Two greased gears with 2.00 mm bores turn on this fixed pin in a servo. Measured up from its foot, the pin is held by a press fit in a 1.95 mm hole 1.375 mm long, and its top slips into a 2.00 mm blind bore that runs from 9.85 to 12.25 mm. At stall the upper gear pushes it sideways in one direction, with 220 N at 5.7 mm and 92 N at 8.65 mm; the lower gear's load is small. The yearly need is 50,000.

The pin has to be stiff and hard in a bore of only 2 mm. I make it 1.97 mm across: 0.03 mm of play for the gears and the top bore, and 0.02 mm of press at the foot.

Taken as a beam between its two seats, it carries about 132 N at the foot. Bending under the larger load is 132 x 5 = 660 N mm, or about 880 MPa. Soft steel would bend, so the pin is bearing steel, cut from wire, hardened and ground. The hard surface also resists wear from the gears.

It is 12 mm long and stops 0.25 mm short of the blind end, so it can't hold the case apart. Both ends have a 0.25 mm chamfer, one to start the press and one to find the top bore. With no shoulder, it can be ground right through.

The part in OpenSCAD (millimetres):

```openscad
// Centre pin.

$fn = 96;

SLEEVE_Z1 = 15.7;
RECESS_DEPTH = 0.7;
DECK_Z0 = SLEEVE_Z1 - RECESS_DEPTH;
PIN_D = 1.97;
PIN_TOP = 27;
PIN_CHAMFER = 0.25;
CENTRE_PIN_H = PIN_TOP - DECK_Z0;

module chamfered_pin(d, length, chamfer) {
    r = d / 2;
    rotate_extrude()
        polygon([
            [0, 0],
            [r - chamfer, 0],
            [r, chamfer],
            [r, length - chamfer],
            [r - chamfer, length],
            [0, length]
        ]);
}

chamfered_pin(PIN_D, CENTRE_PIN_H, PIN_CHAMFER);
```
